- Visible rim and inner deck of a round robot vacuum cleaner; 200,000 a year. Tools open straight.
- Datum: body centre and floor, front toward -y, mm.
- Tub below: radius 115, wall 1.8, edge at z 49. Six 2.6 screws come up at radius 106.5, every 60° from +x, from seats at z 35 to z 41.
- Lid: radius 100.5, top at z 51.6, resting at z 48. Four tabs at 45°, 135°, 225° and 315° hook outward under edges at z 39.5. A finger at the rear peels it off.
- Dust box: 86 wide, y -53 to 67, corners R18. It lifts straight out, gripped at both sides at y -8, where its lid and latches stand out to x ±45.5. The fan fills the space below z 32 behind y 1.
- Button frame: 22 square at y -75, through the deck.
- Charging socket: radius 113, at 105°, top at z 46.1, to be held down. The tub's wall before it has a slot 5.2 wide, open at the top.
- Board sockets with their plugs, under the deck between y -84 and -70.5: the cell's at x -31, 10 wide, top at z 47.5; three more at x -42, 39.5 and 46.5, 6 wide, tops at z 46.2. Each needs 0.6 of headroom.
- Upside down, the robot must not rest on its lid.

The rim shows and the edges must snap, so this is ABS, moulded with a polished cavity and 1.8 mm walls. The rim tops out at z 52, 0.4 above the lid, and takes the weight when the robot is upturned. A lip reaches 2 mm into the tub and centres the shell.

The deck lies at z 48. Around the dust box a 1.5 mm wall hangs down with 0.6 clearance, cut away over the fan. Two scoops, 22 long and 16 deep, let fingers reach the box's sides. At the rear a notch 28 wide runs under the lid's edge.

Each lid catch is the lower edge of a short hanging wall. The edge faces down, so the tool needs no side movement; the deck is open beside it for the lid's tab. The screw bosses are 5.2 across, and each stands in a shallow moat that keeps the rim above from sinking. A tongue at 105° ends 0.1 above the charging socket.

CAD program (CadQuery, mm):

```python
"""Upper shell."""

import math
import cadquery as cq

WALL = 1.8  # shells
THIN = 1.5  # inner housings
DRAFT = 1  # degrees
RIB_DRAFT = 0.6  # degrees, on ribs, bosses and bores
LEAD = 0.3  # lead-in chamfers
R = 115
HEIGHT = 52
SEAM, LAND = 49, 0.6  # the shell meets the chassis just under the foot of the chamfer
UNDER = 6  # floor clearance
FLOOR = UNDER + WALL
RIM_R = 113  # top of the chamfer
RECESS_R = 101.2
DECK = 48  # the deck under the lid
DECK_UNDER = DECK - WALL
NOTCH_W, NOTCH_R, NOTCH_Y, NOTCH_Z = 28, 110.2, 93, 46
TAB_ANGLES = (45, 135, 225, 315)  # the lid's snap tabs
TAB_ARC = 5
CATCH_Z = 39.5
TOWER_R, TOWER_TOP, TOWERS = 106.5, 35, 6  # rim screws; towers and bosses stand free of the walls that show
RIM_PILOT = 2.1
RIM_BOSS = 5.2
BUTTON_Y = -75
OPENING_R = 3.2
SURROUND = 22
BOARD_W = 25
BOARD_Y, BOARD_TOP = -69.5, 41.4
JST = {"PH": (2, 7.6, 4.8, 6.25, 1.95), "XH": (2.5, 11.5, 6.1, 9.2, 2.45)}  # side-entry sockets: pitch, depth, height, mouth to pins, end pin to side
SOCKETS = {
    "cell": (-31, "XH", [("BPLUS", "red"), ("GND", "black"), ("NTC", "yellow")]),
    "charge": (-42, "PH", [("VIN", "red"), ("GND", "black")]),
    "drive": (39.5, "PH", [("DRIVE", "black"), ("VBAT", "red")]),
    "fan": (46.5, "PH", [("FAN", "white"), ("VBAT", "red")]),
}
HEADROOM = 0.6  # between the sockets and the deck
JACK_ANGLE, JACK_FACE, JACK_Z = 105, 112.9, 39.6  # charging socket, 3.5 x 1.35 barrel
JACK_H = 6.5
INLET_TOP = 32
BOX_W = 86
BOX_Y0 = -53
BOX_Y1 = 67
BOX_R = 18
BOX_STEPS = (-24, -20, 3, 7)  # y where the dust box's underside changes level
WELL_FOOT = 10  # lower edge of its well
SCOOP_Y, SCOOP_W, SCOOP_OUT, SCOOP_Z = -8, 22, 19, 32  # finger scoops, 16 clear beside the latches


def polar(radius, angle, about=(0, 0)):
    return (about[0] + radius * math.cos(math.radians(angle)), about[1] + radius * math.sin(math.radians(angle)))


def lean(height, angle=DRAFT):
    return abs(height) * math.tan(math.radians(angle))


TOWER_ANGLES = [360 * k / TOWERS for k in range(TOWERS)]
TOWER_SPOTS = [polar(TOWER_R, a) for a in TOWER_ANGLES]
BOARD_FRONT = BOARD_Y - BOARD_W / 2


def block(x0, x1, y0, y1, root, tip, angle=DRAFT, radius=0, grow=0):
    """An oblong at height root, drawn in by the draft on its way to height tip."""
    outline = cq.Sketch().rect(x1 - x0 + 2 * grow, y1 - y0 + 2 * grow)
    if radius:
        outline = outline.vertices().fillet(radius + grow).reset()
    plane = cq.Plane(
        origin=((x0 + x1) / 2, (y0 + y1) / 2, root),
        xDir=(1, 0, 0),
        normal=(0, 0, math.copysign(1, tip - root)),
    )
    return cq.Workplane(plane).placeSketch(outline).extrude(abs(tip - root), taper=angle)


def square(side, radius, y, root, tip, angle=DRAFT):
    return block(-side / 2, side / 2, y - side / 2, y + side / 2, root, tip, angle, radius)


def boss(spots, d, root, tip, angle=RIB_DRAFT):
    """Round posts, d across at the tip and wider toward the root."""
    post = cq.Solid.makeCone(
        d / 2 + lean(tip - root, angle),
        d / 2,
        abs(tip - root),
        cq.Vector(0, 0, root),
        cq.Vector(0, 0, math.copysign(1, tip - root)),
    )
    return cq.Workplane("XY").pushPoints(spots).eachpoint(lambda loc: post.moved(loc))


def arc_piece(points, arc, angle):
    """A short piece of a ring about z, centred on the angle."""
    piece = cq.Workplane("XZ").polyline(points).close().revolve(arc, (0, 0, 0), (0, 1, 0))
    return piece.rotate((0, 0, 0), (0, 0, 1), angle - arc / 2)


def box_block(root, tip, grow):
    return block(-BOX_W / 2, BOX_W / 2, BOX_Y0, BOX_Y1, root, tip, RIB_DRAFT, BOX_R, grow)


def notch_outline(z, grow=0):
    radius, rim = 2 + grow, NOTCH_R + grow
    x, y0 = NOTCH_W / 2 - 2, NOTCH_Y + 2  # centres of the corners
    turn = math.degrees(math.acos(x / (NOTCH_R - 2)))
    y1 = polar(NOTCH_R - 2, turn)[1]
    return (
        cq.Workplane("XY", origin=(0, 0, z))
        .moveTo(-x, y0 - radius)
        .lineTo(x, y0 - radius)
        .threePointArc(polar(radius, -45, (x, y0)), (x + radius, y0))
        .lineTo(x + radius, y1)
        .threePointArc(polar(radius, turn / 2, (x, y1)), polar(rim, turn))
        .threePointArc((0, rim), polar(rim, 180 - turn))
        .threePointArc(polar(radius, 180 - turn / 2, (-x, y1)), (-x - radius, y1))
        .lineTo(-x - radius, y0)
        .threePointArc(polar(radius, 225, (-x, y0)), (-x, y0 - radius))
        .close()
        .val()
    )


def notch(root, tip, grow=0, angle=3):
    outlines = [notch_outline(root, grow), notch_outline(tip, grow - lean(tip - root, angle))]
    return cq.Workplane(obj=cq.Solid.makeLoft(outlines, True))


def fan_room():
    points = [(BOX_STEPS[2] - 2, FLOOR), (R, FLOOR), (R, INLET_TOP), (BOX_STEPS[3] - 2, INLET_TOP)]
    return cq.Workplane("YZ").polyline(points).close().extrude(BOX_W, both=True)


def well_wall():
    """The wall round the dust box; it stops short over the fan."""
    return box_block(DECK_UNDER, WELL_FOOT, 0.6 + THIN).cut(fan_room())


def socket(name, root, tip, grow=0):
    """Room for a board socket with its plug."""
    x, series, pins = SOCKETS[name]
    pitch, depth, _, _, side = JST[series]
    half = (len(pins) - 1) * pitch / 2 + side
    return block(x - half, x + half, BOARD_FRONT - 2, BOARD_FRONT + depth, root, tip, 3, grow=grow)


def scoops(root, tip, grow=0):
    reach = BOX_W / 2 + SCOOP_OUT
    return block(-reach, reach, SCOOP_Y - SCOOP_W / 2, SCOOP_Y + SCOOP_W / 2, root, tip, 3, 8, grow)


def over(name):
    return BOARD_TOP + JST[SOCKETS[name][1]][2] + HEADROOM


under, foot = HEIGHT - WALL, RECESS_R - 0.3

shell = (
    cq.Workplane("XZ")
    .polyline([
        (0, DECK), (foot, DECK), (RECESS_R, HEIGHT), (RIM_R, HEIGHT), (R, SEAM + LAND), (R, SEAM),
        (R - WALL - 0.2, SEAM), (R - WALL - 0.3, SEAM - 1.5), (R - WALL - 0.7, SEAM - 2),
        (R - WALL - 1.3, SEAM - 2), (R - WALL - 1.4, under), (RECESS_R + WALL, under),
        (foot + WALL, DECK_UNDER), (0, DECK_UNDER),
    ])
    .close()
    .revolve(360, (0, 0, 0), (0, 1, 0))
)

# the lip stops short of the notch
lip_r = R - WALL + 0.1 - lean(under - SEAM + 3)
lip_gap = block(-NOTCH_W / 2 - 3, NOTCH_W / 2 + 3, NOTCH_R - 2, R, SEAM - 3, under).intersect(
    boss([(0, 0)], 2 * lip_r, SEAM - 3, under, DRAFT)
)
shell = shell.cut(lip_gap)
shell = shell.union(notch(under, NOTCH_Z - THIN, 1.2))
recess = cq.Workplane("XY", origin=(0, 0, DECK)).circle(foot).extrude(under + 1 - DECK)
shell = shell.cut(block(-NOTCH_W, NOTCH_W, NOTCH_Y - 5, R, DECK, under + 1, 0).intersect(recess))

# The dust box's well with two finger scoops, and a hood over the cell's socket
shell = shell.union(well_wall())
shell = shell.union(scoops(DECK_UNDER, SCOOP_Z - THIN, THIN - 0.1))
shell = shell.union(socket("cell", DECK, over("cell") + 1.2, 2.2))

# Bosses for the rim screws, each in a moat that keeps the rim from sinking, and catches for the lid
shell = shell.cut(boss(TOWER_SPOTS, RIM_BOSS + 1.1, under, under + 0.5, 30))
shell = shell.union(boss(TOWER_SPOTS, RIM_BOSS, under + 0.5, TOWER_TOP))
for angle in TAB_ANGLES:
    shell = shell.union(arc_piece([(foot, DECK_UNDER), (foot + THIN, DECK_UNDER), (foot + THIN - 0.1, CATCH_Z), (foot + 0.07, CATCH_Z)], TAB_ARC, angle))
    shell = shell.cut(arc_piece([(foot, DECK_UNDER), (foot, DECK), (foot - 3, DECK), (foot - 3, DECK_UNDER)], TAB_ARC, angle))

# A tongue holds the charging socket down
tongue = block(JACK_FACE - 1, R - 0.1, -2.4, 2.4, SEAM, JACK_Z + JACK_H + 0.1)
shell = shell.union(tongue.rotate((0, 0, 0), (0, 0, 1), JACK_ANGLE))

shell = shell.cut(notch(HEIGHT, NOTCH_Z))
shell = shell.cut(box_block(DECK, FLOOR, 0.6))
shell = shell.cut(scoops(DECK, SCOOP_Z))
for name in SOCKETS:
    shell = shell.cut(socket(name, DECK_UNDER, over(name), 1))
shell = shell.cut(square(SURROUND + 0.3, OPENING_R - 0.35, BUTTON_Y, DECK_UNDER, DECK))
shell = shell.cut(square(SURROUND + 1.9, OPENING_R + 0.45, BUTTON_Y, DECK_UNDER, DECK_UNDER + 0.85, 45))  # it centres the surround as the shell comes down

# Cored holes for thread-forming screws, at their size halfway along the thread
depth = under + 0.5 - TOWER_TOP
pilot = RIM_PILOT - 2 * lean(depth - 3, RIB_DRAFT)
shell = shell.cut(boss(TOWER_SPOTS, pilot, TOWER_TOP, TOWER_TOP + depth))
shell = shell.cut(boss(TOWER_SPOTS, pilot + 2 * lean(depth - LEAD, RIB_DRAFT), TOWER_TOP, TOWER_TOP + LEAD, 45))

result = shell
```
